- Core and hub of a hand reel's spool: it stores 60 m of 3 mm braided line and turns with the shaft.
- Datum: the middle of the wound line, on the axis.
- Side plates: two, 3 mm thick and 210 mm across, with a 34.5 mm centre hole and four 5.5 mm holes on a 41 mm radius. M5 bolts, 45 mm long, clamp them to this part.
- Shaft: 16 mm. A 5 × 32 mm cross pin drives the hub, 27 mm from the datum on the side away from the crank.
- Endways the hub has 70 mm, between a fixed bush face at −35 mm and a freewheel's 27 mm inner ring at +35 mm.
- The line comes from a fixed eye 209 mm above the axis, in the datum plane. It should run on within 5° of straight, with no guide that moves.
- Loads: 17 N in the line; 18 N m from the crank when the spool is locked.
- Yearly: 60.

The fixed eye decides the width. With 32 mm between the plates, the outermost turn meets the eye at 14.5 / 209, about 4°. At 9 mm² a turn, the 60 m then fill a 100 mm core to 178 mm, well inside the 210 mm plates.

Ring, ribs, bosses and hub in one piece would be slow to machine, so it is printed in PA12. The ring's wall is 3 mm. If all 137 or so turns kept their full 17 N, they would squeeze it with 137 × 17 / (3 × 32) = 24 MPa, an upper limit. Four 6 mm ribs tie it to the hub through the 13 mm bolt bosses.

The hub is 69 mm long, which leaves 1 mm of end play. It is 34 mm across where it centres the plates and holds the pin, which bears on it at about 19 MPa under 18 N m. Toward the freewheel it narrows to 24 mm, to touch only the inner ring. The line's end is knotted behind a 4.8 mm hole in the ring.

The part in CadQuery (millimetres):

```python
"""Spool. The core and hub between the two flanges, about the middle of the wound line."""

import cadquery as cq

TETHER_D = 3
CHEEK_SPAN = 108
BUSH_FLANGE = (26, 3)
SPOOL_CORE = 100
SPOOL_WIDTH = 32
SPOOL_FLANGE = 3
SPOOL_WALL = 3
SPOOL_AT = -16  # its middle along the axle; this and the other places on the axle count toward the crank
HUB_D, HUB_BORE, HUB_NOSE_D, END_PLAY = 34, 16.5, 24, 0.5
SPOOL_BOLTS = 4
SPOOL_BOLT_AT = 41
SPOOL_BOSS_D = 13
PIN_HOLE = 5.3
PIN_AT = -43
FREEWHEEL = 12
DRUM = 16
DRUM_AT = 26
DRUM_LIP = (34, 3)
CLEAR = {2: 2.4, 3: 3.6, 5: 5.5, 6: 6.6, 8: 8.4, 12: 12.4, 22: 22.4, 34: 34.5}  # clearance holes
HUB_END = CHEEK_SPAN / 2 - BUSH_FLANGE[1] - END_PLAY
COLLAR_AT = DRUM_AT + DRUM / 2 - DRUM_LIP[1]  # the freewheel's inner ring lies between the shaft's collar and the spool's hub
FREEWHEEL_AT = COLLAR_AT - FREEWHEEL

spool = (
    cq.Workplane("XY")
    .circle(SPOOL_CORE / 2)
    .circle(SPOOL_CORE / 2 - SPOOL_WALL)
    .extrude(SPOOL_WIDTH / 2, both=True)
)
bolts = cq.Workplane("XY").polarArray(SPOOL_BOLT_AT, 45, 360, SPOOL_BOLTS)
spool = spool.union(bolts.circle(SPOOL_BOSS_D / 2).extrude(SPOOL_WIDTH / 2, both=True))
for i in range(SPOOL_BOLTS):
    rib = cq.Workplane("XY").box(SPOOL_BOLT_AT, 2 * SPOOL_WALL, SPOOL_WIDTH, centered=(False, True, True))
    spool = spool.union(rib.rotate((0, 0, 0), (0, 0, 1), 45 + i * 360 / SPOOL_BOLTS))
spool = spool.cut(
    cq.Workplane("XY")
    .polarArray(SPOOL_BOLT_AT, 45, 360, SPOOL_BOLTS)
    .circle(CLEAR[5] / 2)
    .extrude(SPOOL_WIDTH / 2, both=True)
)

for d, end in ((HUB_D, SPOOL_AT + SPOOL_WIDTH / 2 + 2 * SPOOL_FLANGE), (HUB_NOSE_D, FREEWHEEL_AT - END_PLAY)):
    spool = spool.union(
        cq.Workplane("XY", origin=(0, 0, -HUB_END - SPOOL_AT)).circle(d / 2).extrude(HUB_END + end)
    )
spool = spool.faces(">Z").workplane(origin=(0, 0, 0)).hole(HUB_BORE)
spool = spool.faces("<Z or >Z").edges().chamfer(0.6)

spool = spool.cut(
    cq.Workplane("XZ", origin=(0, 0, PIN_AT - SPOOL_AT)).circle(PIN_HOLE / 2).extrude(HUB_D, both=True)
)
# the tether's end is knotted behind this hole
spool = spool.cut(
    cq.Workplane("YZ", origin=(SPOOL_CORE / 2, 0, 0)).circle(TETHER_D * 0.8).extrude(-2 * SPOOL_WALL)
)

result = spool
```
